We need the front frame that holds the glass of an outdoor floodlight. Take z = 0 at the lamp's front plane, beam towards +z, centre at x = y = 0, in mm.

It closes on an aluminium body at z = −9, whose flange is 101 × 77. M3 screws come from behind at (±40, ±34.7) and reach 5.1 past the joint. Ribs on the flange, 2.5 high, can locate the frame: the top and bottom ones end at x = ±36.4, the side ones at y = ±16.8. All are 2 thick with corners rounded at 0.8, and their inner faces stand at y = ±31.5 and x = ±44.5.

The glass, 86 × 60 × 3, has its front face at z = −4.5. A rubber pad, 81 × 56.5 outside and 73 × 48.5 inside, lies on it and should be squeezed from 1 to 0.8. The glass's seal reaches 88.4 × 62.4.

Wind loads are 30 N from the front and 12 N from the side. The lamp may be 115 wide, and no fixing may show in front. Yearly need: 100,000.

A stiff, weatherproof frame with threads in it, in this number, points to die-cast A380 aluminium with a powder coat. It measures 104 × 80 mm, so it overhangs the body's flange by 1.5 mm all round. Walls are about 2 mm, with 2° of draft outside and 3° inside.

A lip round the window ends at z = −3.7, which leaves the pad its 0.8 mm. The window is 74.5 × 50 mm in front and slopes in at 16° to 72.4 × 47.9 mm, just enough to hide the pad's inner edge.

Four bosses run down to the joint and bottom on the body, so they, and not the screw torque, set the squeeze. Their holes are 7.1 mm deep and leave 1.9 mm of metal in front.

Four short ribs meet the ends of the body's side ribs with 0.3 to 0.4 mm of play, which centres the frame up and down before the screws go in. Sideways it is too loose as drawn: the body's top and bottom ribs meet the bosses where these are rounded, which leaves 0.75 to 0.8 mm each way. The bosses' corner radius must come down from 3.2 to 1 mm before the die is made; their flat sides then meet the ribs with the same 0.3 to 0.4 mm.

CAD program (CadQuery, mm):

```python
"""Frame."""

import math
import cadquery as cq

WALL = 2
DRAFT_OUT = 2
DRAFT_IN = 3
BOSS_D = 6.4
HEAD_W, HEAD_H, HEAD_R, HEAD_EDGE = 104, 80, 10, 2
JOINT_Z = -9
WINDOW_W, WINDOW_H, WINDOW_R, WINDOW_BEVEL = 74.5, 50, 6, 16
LIP_Z, LIP_W, LIP_H = -3.7, 79, 54.5
GLASS_W = 86
SEAL_RIM = 1.2
FRAME_SCREW_X, FRAME_SCREW_Y, FRAME_RIB_Y = 40, 34.7, 18
FRAME_SCREWS = [(sx * FRAME_SCREW_X, sy * FRAME_SCREW_Y) for sx in (-1, 1) for sy in (-1, 1)]
FENCE_PLAY = 0.3
TAP_FRAME = 6.3
TAP_RUNOUT = 0.8


def level(x, y, z0, z1):
    """A sketch plane at z0 that faces z1."""
    return cq.Plane(origin=(x, y, z0), xDir=(1, 0, 0), normal=(0, 0, z1 - z0))


def slab(w, h, r, z0, z1, draft=0, at=(0, 0)):
    """A rounded rectangle that narrows by its draft from z0 to z1."""
    outline = cq.Sketch().rect(w, h).vertices().fillet(r)
    return cq.Workplane(level(*at, z0, z1)).placeSketch(outline).extrude(abs(z1 - z0), taper=draft)


def posts(places, d, z0, z1):
    """Round posts or holes from z0 to z1."""
    return cq.Workplane(origin=(0, 0, z0)).pushPoints(places).circle(d / 2).extrude(z1 - z0)


def tapped(places, z, depth):
    """Blind M3 holes from z, along +z if depth is positive."""
    return posts(places, 3, z, z + depth).union(posts(places, 2.5, z, z + depth + math.copysign(TAP_RUNOUT, depth)))


def frame_casting():
    room = slab(HEAD_W - 2 * WALL, HEAD_H - 2 * WALL, HEAD_R - WALL, JOINT_Z, -WALL, DRAFT_IN)
    room = room.cut(slab(LIP_W, LIP_H, WINDOW_R + WALL, -WALL, LIP_Z, DRAFT_IN))
    for x, y in FRAME_SCREWS:  # screw bosses, joined to the skirt
        room = room.cut(slab(BOSS_D + 0.6, 2 * BOSS_D + 0.6, BOSS_D / 2, -WALL, JOINT_Z, DRAFT_OUT, (x, y + math.copysign(BOSS_D / 2, y))))
    for sx, y in [(sx, y) for sx in (-1, 1) for y in (-FRAME_RIB_Y, FRAME_RIB_Y)]:  # ribs that meet the ends of the side ribs on the body's flange
        room = room.cut(slab(10, 2.2, 1, -WALL, JOINT_Z, DRAFT_OUT, (sx * (GLASS_W / 2 + SEAL_RIM + FENCE_PLAY + 5), y)))
    room = room.edges(">Z").fillet(0.8)

    window_rim = cq.selectors.BoxSelector(
        (-WINDOW_W / 2 - 1, -WINDOW_H / 2 - 1, -1), (WINDOW_W / 2 + 1, WINDOW_H / 2 + 1, 1)
    )
    return (
        slab(HEAD_W, HEAD_H, HEAD_R, JOINT_Z, 0, DRAFT_OUT)
        .edges(">Z")
        .fillet(HEAD_EDGE)
        .cut(slab(WINDOW_W, WINDOW_H, WINDOW_R, 0, LIP_Z, WINDOW_BEVEL))
        .faces(">Z")
        .edges(window_rim)
        .fillet(0.8)
        .cut(room)
    )


result = frame_casting().cut(tapped(FRAME_SCREWS, JOINT_Z, TAP_FRAME))
```
